Design the panel that closes the back of a benchtop oven and carries its mains entry. Dimensions run from the cabinet's left side (x) and up from the bench (z), in mm.

- Cabinet outline: x 0 to 680, z 28 to 645, corner radius 22.
- The cabinet offers 15 mm lips with flush rear faces: both sides from z 80 to 613, roof from x 120 to 648, floor from x 32 to 648.
- An inner wall's flange lies in the same plane, x 54 to 75, z 46 to 641. Left of it is the electrical bay. The wall carries the fan motor, centred at z 430, and only this panel fastens its rear edge.
- Into the bay go an M16 cord gland (nut 22 across flats) and an M12 fuse holder (nut 15). A tug on the cord reaches the panel.
- Insulation board fills the cabinet up to the panel, right of the wall.
- The panel needs an M4 earth bond.
- It comes off for service and may reach 70 °C.
- One per oven, 1,000 a year.

Since the cabinet already has lips in one plane, the cover can stay a flat sheet. It is 1 mm DC01, laser-cut and powder-coated, 680 × 617 mm with the cabinet's 22 mm corners. No bend is needed, as the lips stiffen its edges and the insulation backs the middle.

Thirteen 4 mm holes take 3.5 mm tapping screws. Ten lie 8 mm in from the edge, about the middle of the 15 mm lips. Three more, at x = 62, go into the inner wall's flange. They hold the wall's rear edge: two at z 395 and 465, on either side of the motor's axis, and one at z 215, which also ties down the sheet near the cord gland, where a tug would flex it.

Gland and fuse holder both sit at x = 36. The gland's nut is 25.4 mm over its corners, so it spans 23.3 to 48.7 and clears both the side lip at 15 and the flange at 54. Their holes are 16.4 and 12.4 mm, 0.4 mm over the threads. Below them a 4 mm hole takes a clinched earth stud. Powder coat insulates, so the stud is pressed into the bare sheet before coating, and its thread and the sheet round it on the inside are masked.

The model, in FreeCAD:

```python
"""Rear cover."""

import FreeCAD as App
import Part
from FreeCAD import Vector

T = 1
CLEAR = 4
WIDTH, DEPTH, BOTTOM, TOP, CORNER = 680, 470, 28, 645, 22
PARTITION_X = 74
FAN_Z = 430
WIRE_X = 36
GLAND_Z = 170
FUSE_Z = 240
EARTH_Z = 115


def grid(xs, zs):
    return [(x, z) for x in xs for z in zs]


def about(middle, pitch, count=2):
    return [middle + pitch * (k - (count - 1) / 2) for k in range(count)]


SHELL_SCREWS = grid((8, WIDTH - 8), about(345, 240, 3)) + grid(about(390, 320), (BOTTOM + 8, TOP - 8))
PARTITION_SCREWS = grid([PARTITION_X - 12], (215, *about(FAN_Z, 70)))


def holes(places, d):
    return [Part.makeCylinder(d / 2, 3 * T, Vector(x, DEPTH - T, z), Vector(0, 1, 0)) for x, z in places]


cover = Part.makeBox(WIDTH, T, TOP - BOTTOM, Vector(0, DEPTH, BOTTOM))
corners = [e for e in cover.Edges if abs(e.Length - T) < 1e-6]
cover = cover.makeFillet(CORNER, corners)

cover = cover.cut(
    holes(SHELL_SCREWS + PARTITION_SCREWS, CLEAR)
    + holes([(WIRE_X, GLAND_Z)], 16.4)
    + holes([(WIRE_X, FUSE_Z)], 12.4)
    + holes([(WIRE_X, EARTH_Z)], 4)
)

result = cover
Part.show(result)
```
